- Carries the hand's force from a ball knob to the hub of a quarter-turn valve.
- Hub end, the datum: floor of a socket 10 in bore and 10 deep, with an M6 thread beyond it, 15 deep.
- Ball end: the knob has an M6 thread, 15 deep, in a flat 14.7 across. The ball's centre lies 9.5 beyond that flat and must stand 77 from the datum.
- Load: 150 N at the ball's centre, in any direction across the rod; about 24 N in normal use.
- Surroundings: room air, bare hands, −20 to 130 °C; low mass wanted.
- Quantity: 1,500 a year.

Bending is worst at the socket's mouth, 67 mm from the ball's centre: 150 × 67 = 10 N m. On a 9.95 mm section that is 104 MPa, less than half the yield of 6061-T6. So aluminium is strong enough, and light. The rod is 10 mm drawn bar, turned only at its ends and anodised black.

The ball's position fixes the length between shoulders at 77 − 9.5 = 67.5 mm. At the hub end a spigot, 9.95 mm over 10.5 mm, slips into the socket and takes the bending. An M6 stud left to do that alone would break at its thread relief.

Both studs are 12 mm long, with a 4.7 mm relief 2 mm wide, so the thread ends cleanly and the shoulder seats flat. They stop short of the 15 mm threads' ends.

The model, in OpenSCAD:

```openscad
// Lever rod.

$fn = 96;

PLAY = 0.05;  // running and slip fits, taken off the shaft
EDGE = 0.3;  // broken edges
ROD_D = 10;
ROD_L = 67.5;
ROD_SINK = 10;  // a bored socket in the hub takes the bending, the stud only keeps the rod in
SPIGOT_D = ROD_D - PLAY;
SPIGOT_L = ROD_SINK + 0.5;
STUD_M = 6;
STUD_L = 12;
STUD_CHAMFER = 0.7;
RELIEF_D = 4.7;
RELIEF_W = 2;

// Radius in x, height in y: the lower half of the rod with its stud
module half_profile() {
    polygon([
        [0, -STUD_L],
        [STUD_M / 2 - STUD_CHAMFER, -STUD_L],
        [STUD_M / 2, -STUD_L + STUD_CHAMFER],
        [STUD_M / 2, -RELIEF_W],
        [RELIEF_D / 2, -RELIEF_W],
        [RELIEF_D / 2, 0],
        [ROD_D / 2 - EDGE, 0],
        [ROD_D / 2, EDGE],
        [ROD_D / 2, ROD_L / 2],
        [0, ROD_L / 2]
    ]);
}

module rod() {
    rotate_extrude()
        difference() {
            union() {
                half_profile();
                translate([0, ROD_L]) mirror([0, 1]) half_profile();
            }
            // Spigot
            translate([SPIGOT_D / 2, 0]) square([ROD_D, SPIGOT_L]);
        }
}

rod();
```
